When an operator lays a carrier plate into a robot's fixture, its right edge needs something to follow, in line with what that batch of plates measures. The plate stands 5.5 mm above the fixture's face, and its edge is nominally 16 mm inside a row of M4 threads. From the fixture's middle, the threads lie at 82 and 134 mm toward each end. A clamp cylinder takes up the first 17 mm and other stops begin at 183 mm. The guiding edge should be adjustable by a few millimetres and reach at least 2 mm past nominal. A dispensing needle works close above, so no screw heads may stick up. Both ends of the fixture need one, ideally the same part: 600 a year.

A plain bar with two cross slots does it. It's 116 mm long, 25 mm wide and 8 mm high, so it stands 2.5 mm above the carrier and a hand can feel the edge.

The slots are 52 mm apart, like the threads, and 12 mm between end centres. Since the guiding edge is 12.5 mm from the slots' middle, it can be set from 6.5 to 18.5 mm inside the threads, which is 2.5 mm past nominal. Each slot is 4.5 mm wide, with a 9 mm wide recess 4.5 mm deep that swallows the M4 head.

The slots lie square across the bar's centreline, so the same bar turned end for end fits the other half of the fixture. I mill it from 6061-T6 and hard anodise it against rubbing plates. The top edges are chamfered 0.8 mm.

The model, in OpenSCAD:

```openscad
// Side guide. The origin is the middle of its underside, 88 mm from the fixture's middle; y runs toward the fixture's end.

$fn = 96;

CLEARANCE = 4.5;  // M4, ISO 273, medium
GUIDE_SINK = 4.5;
EDGE_BREAK = 0.8;
GUIDE_SIZE = [25, 116, 8];
GUIDE_SLOTS = [-6, 46];

width = GUIDE_SIZE[0];
length = GUIDE_SIZE[1];
thick = GUIDE_SIZE[2];
corner = 2;
slot_travel = 12;
eps = 0.01;

module body() {
    hull()
        for (x = [-1, 1], y = [-1, 1])
            translate([x * (width / 2 - corner), y * (length / 2 - corner), 0]) {
                cylinder(r = corner, h = thick - EDGE_BREAK);
                translate([0, 0, thick - EDGE_BREAK])
                    cylinder(r1 = corner, r2 = corner - EDGE_BREAK, h = EDGE_BREAK);
            }
}

// Slot along x, cut down from the top face
module slot(d, deep) {
    translate([0, 0, thick - deep])
        linear_extrude(deep + eps)
            hull()
                for (x = [-1, 1])
                    translate([x * slot_travel / 2, 0])
                        circle(d = d);
}

difference() {
    body();
    for (y = GUIDE_SLOTS)
        translate([0, y, 0]) {
            slot(CLEARANCE, thick + eps);
            slot(9, GUIDE_SINK);
        }
}
```
